A cold nitrogen pipe, 60.3 across, crosses the outside of a chamber door inside a vacuum jacket. This is the jacket's long level leg.

- Datum: the point where its axis meets that of the leg before, which comes down to it at 45°.
- 2190 further on, the next leg turns off level and at a right angle.
- A support sleeve with a bore of 160 holds the leg from 790 to 970.
- A pump-out valve, which also relieves the jacket if the cold pipe leaks, with a weld end of 42.4 hangs below it, where a hand can reach it beyond the sleeve.
- Vacuum inside, the hall's air outside; the jacket stays near room temperature.
- The joints must be helium tight, and the cold pipe must go in as the legs are joined one by one.
- Needed: one a year.

The sleeve's bore settles the outside at 160. That leaves nearly 50 round the cold pipe, which is ample for the vacuum gap and a spacer. But a bore of just 160 has no play on the leg, along which the sleeve must slide to its place, and stock tube can run a millimetre over size. So the sleeve's designer is asked to bore it only once the tube has been measured, to 0.4 more than its widest diameter: 161.4 for a tube that is a millimetre over.

The wall only has to resist the outside air. A long tube of 160 x 3 buckles at about 2 x 200 000 / 0.91 x (3 / 157)³ = 3 MPa, thirty times one atmosphere, and 3 is comfortable to weld tight. So it is stock tube in 304L.

Both ends are mitre-sawn, at 22.5° for the 45° turn and at 45° for the right angle. Bent corners would need a large radius, and the cold pipe could not be threaded round them. With mitres each leg slips over its own piece of pipe and is then closed by one seam.

The valve's hole, 42.5, is drilled through the lower wall 1200 from the datum, some 210 clear of the sleeve's end. After welding the leg is passivated.

The model, in build123d:

```python
"""Upper jacket run. It lies along z from the datum; y points down, and x the way the next leg turns off."""

import math
from build123d import *

AXIS_Z = 3050
PAN_DEEP = 390
FEED_X, FEED_Z = 350, 2136  # nitrogen goes in below and out above
JACKET_D, JACKET_WALL, PIPE_Y, PIPE_END = 160, 3, -1000, -100
UPPER_PIPE = [(FEED_X, -PAN_DEEP, AXIS_Z + FEED_Z), (FEED_X, PIPE_Y, AXIS_Z + FEED_Z), (-240, PIPE_Y, 4595), (-2430, PIPE_Y, 4595), (-2430, PIPE_END, 4595)]
UPPER_TAP_X = -1440
TAP_D = 42.4
STAINLESS = "stainless steel 304L"
BRIGHT = "stainless"
X, Y, Z = Vector(1, 0, 0), Vector(0, 1, 0), Vector(0, 0, 1)
STANDING = (Align.CENTER, Align.CENTER, Align.MIN)
PIECES = {}


def listed(entry):
    def note(make):
        folder = make.__name__.removeprefix("make_")
        PIECES[folder.replace("_", " ").capitalize()] = entry if "bought" in entry else {"folder": folder, **entry}
        return make

    return note


def made(material, finish, **more):
    return listed({"material": material, "finish": finish, **more})


def at(origin, z=Z, x=None):
    """The place of a piece whose own z and x point these ways."""
    z = Vector(z).normalized()
    return Location(Plane(origin, x_dir=x or (X if abs(z.X) < 1e-9 else Y if abs(z.Y) < 1e-9 else Z), z_dir=z))


def rect(x0, x1, y0, y1, *r):
    return [(x0, y0, *r), (x1, y0, *r), (x1, y1, *r), (x0, y1, *r)]


def outline(points, cuts=(), holes=()):
    """A sketch through corners (x, y), (x, y, radius) or (x, y, -chamfer), less cut-outs and holes (x, y, d)."""
    with BuildSketch() as sketch:
        Polygon(*[p[:2] for p in points], align=None)
        for x, y, r in (p for p in points if len(p) == 3):
            (fillet if r > 0 else chamfer)(sketch.vertices().sort_by_distance((x, y, 0))[0], abs(r))
        if cuts:
            add([outline(cut) for cut in cuts], mode=Mode.SUBTRACT)
        for d in {h[2] for h in holes}:
            with Locations(*[h[:2] for h in holes if h[2] == d]):
                Circle(d / 2, mode=Mode.SUBTRACT)
    return sketch.sketch


def turn(profile, mode=Mode.ADD):
    """Revolves corners (diameter, z) about z."""
    revolve(Plane.XZ * outline([(d / 2, *rest) for d, *rest in profile]), Axis.Z, mode=mode)


def boss(starts, way, d, length, mode=Mode.ADD):
    with Locations(*[at(p, way) for p in starts]):
        Cylinder(d / 2, length, align=STANDING, mode=mode)


def drill(starts, way, d, deep):
    boss(starts, way, d, deep, Mode.SUBTRACT)


def branch_hole(d):
    """The next stock drill."""
    return math.ceil(2 * d) / 2


def leg_place(route, k):
    return at(route[k], Vector(route[k + 1]) - Vector(route[k]))


def mitred_tube(route, k, d, wall):
    """Leg k of a mitred pipe, along z."""
    points = [Plane(leg_place(route, k)).to_local_coords(Vector(p)) for p in route]
    ways = [(b - a).normalized() for a, b in zip(points, points[1:])]
    with BuildPart() as piece:
        turn(rect(d - 2 * wall, d, -d, points[k + 1].Z + d))
        split(bisect_by=Plane(points[k], z_dir=Z + ways[max(k - 1, 0)]), keep=Keep.TOP)
        split(bisect_by=Plane(points[k + 1], z_dir=Z + ways[min(k + 1, len(ways) - 1)]), keep=Keep.BOTTOM)
    return piece.part


def jacket(route, k, tap_x=None):
    with BuildPart() as piece:
        add(mitred_tube(route, k, JACKET_D, JACKET_WALL))
        if tap_x:
            drill([(0, 0, route[k][0] - tap_x)], Y, branch_hole(TAP_D), JACKET_D)
    return piece.part


@made(STAINLESS, BRIGHT)
def make_upper_jacket_run():
    return jacket(UPPER_PIPE, 2, UPPER_TAP_X)


result = make_upper_jacket_run()
```
